The upper run of a robot's track chain is lifted by a small idler that stands on a frame rail. This part holds the idler.

Heights are from the rail's top face; widths are from its middle.
- Rail: 20 mm wide, with a lengthwise slot that takes M5 nuts.
- Idler: two 16 mm ball bearings with spacers on one M5 bolt, a stack 25.7 mm long. The axis crosses the rail at a height of 12.7 mm.
- Chain: its plates reach 10.4 mm to each side, with lower edges at 20.1 mm. It must not wander off the bearings.
- Rivet heads under the chain's tabs pass at 28.2 mm, 14.7 mm out.
- Load: 55 N downward from chain pull, with vibration and grit.
- Two a year.

The bolt wants support at both ends, and the chain wants a fence on both sides. One U does both. I cut it from 2 mm 5052 sheet, which folds well at an inner radius of 2 mm, and make it 25.7 mm wide inside for the bearing stack.

The cheeks rise to 24 mm. That overlaps the chain's plates by about 4 mm, so the chain can't slide off sideways, and still leaves 4 mm under the rivet heads. Each cheek narrows from 38 mm at the foot to 14 mm at the top. The 5.5 mm bolt hole lies well above the bend, which therefore doesn't distort it.

Two M5 screws, 25 mm apart along the slot, hold the floor and keep the bracket square to the rail. Their heads lie fore and aft of the bearings. At 55 N, stress decides nothing here.

The model, in build123d:

```python
"""Idler bracket."""

import math
from build123d import *

CLEAR = {3: 3.4, 4: 4.5, 5: 5.5, 6: 6.6, 8: 9, 10: 10.5}
PITCH = 9.525
ROLLER_D = 6.35
STRAND_GAP = 10.24
HUB_TEETH, TIP_TEETH = 56, 30
DRIVE_TEETH, PINION_TEETH = 39, 13
HUB_R, TIP_R, DRIVE_R, PINION_R = (PITCH / 2 / math.sin(math.pi / n) for n in (HUB_TEETH, TIP_TEETH, DRIVE_TEETH, PINION_TEETH))
ROLLER_BEARING = (5, 16, 5)  # 625
FRAME_H = 150
UPPER_LIFT = 14
IDLER_R = (ROLLER_BEARING[1] + ROLLER_D) / 2 + 0.1
IDLER_Y = HUB_R + UPPER_LIFT - IDLER_R
IDLER_SPACER_L = STRAND_GAP - ROLLER_BEARING[2]
BRACKET_T, BRACKET_L, BRACKET_H, BRACKET_TOP_L, BRACKET_SHOULDER = 2, 38, 24, 14, 10
BRACKET_W = 3 * IDLER_SPACER_L + 2 * ROLLER_BEARING[2] + 2 * BRACKET_T
BRACKET_SCREW_PITCH = 25


def row(pitch, count=2, z=0):
    return [Pos((k - (count - 1) / 2) * pitch, 0, z) for k in range(count)]


def barrel(d, z0, z1, mode=Mode.ADD):
    with Locations((0, 0, (z0 + z1) / 2)):
        Cylinder(d / 2, abs(z1 - z0), mode=mode)


def bore(d, z0, z1):
    barrel(d, z0, z1, Mode.SUBTRACT)


def drill(d, depth, places):
    with Locations(*places):
        bore(d, -depth, 0)


def channel_sketch(width, height, t):
    """A sheet bent to a U, with an inner radius of one thickness."""
    with BuildSketch(Plane.YZ) as channel:
        with Locations((0, height)):
            RectangleRounded(width, 2 * height, 2 * t)
            RectangleRounded(width - 2 * t, 2 * (height - t), t, mode=Mode.SUBTRACT)
            Rectangle(width, height, align=(Align.CENTER, Align.MIN), mode=Mode.SUBTRACT)
    return channel.sketch


def bracket_cheek_sketch():
    half = [(BRACKET_L / 2, 0), (BRACKET_L / 2, BRACKET_SHOULDER), (BRACKET_TOP_L / 2, BRACKET_H)]
    with BuildSketch() as cheek:
        Polygon(*half, *[(-x, y) for x, y in half[::-1]], align=None)
        fillet(cheek.vertices().group_by(Axis.Y)[-1], 2 * BRACKET_T)
        with Locations((0, IDLER_Y - FRAME_H / 2)):
            Circle(CLEAR[5] / 2, mode=Mode.SUBTRACT)
    return cheek.sketch


with BuildPart() as bracket:
    extrude(channel_sketch(BRACKET_W, BRACKET_H, BRACKET_T), BRACKET_L / 2, both=True)
    extrude(Plane.XZ * bracket_cheek_sketch(), BRACKET_W, both=True, mode=Mode.INTERSECT)
    drill(CLEAR[5], BRACKET_T, row(BRACKET_SCREW_PITCH, 2, BRACKET_T))

result = bracket.part
```
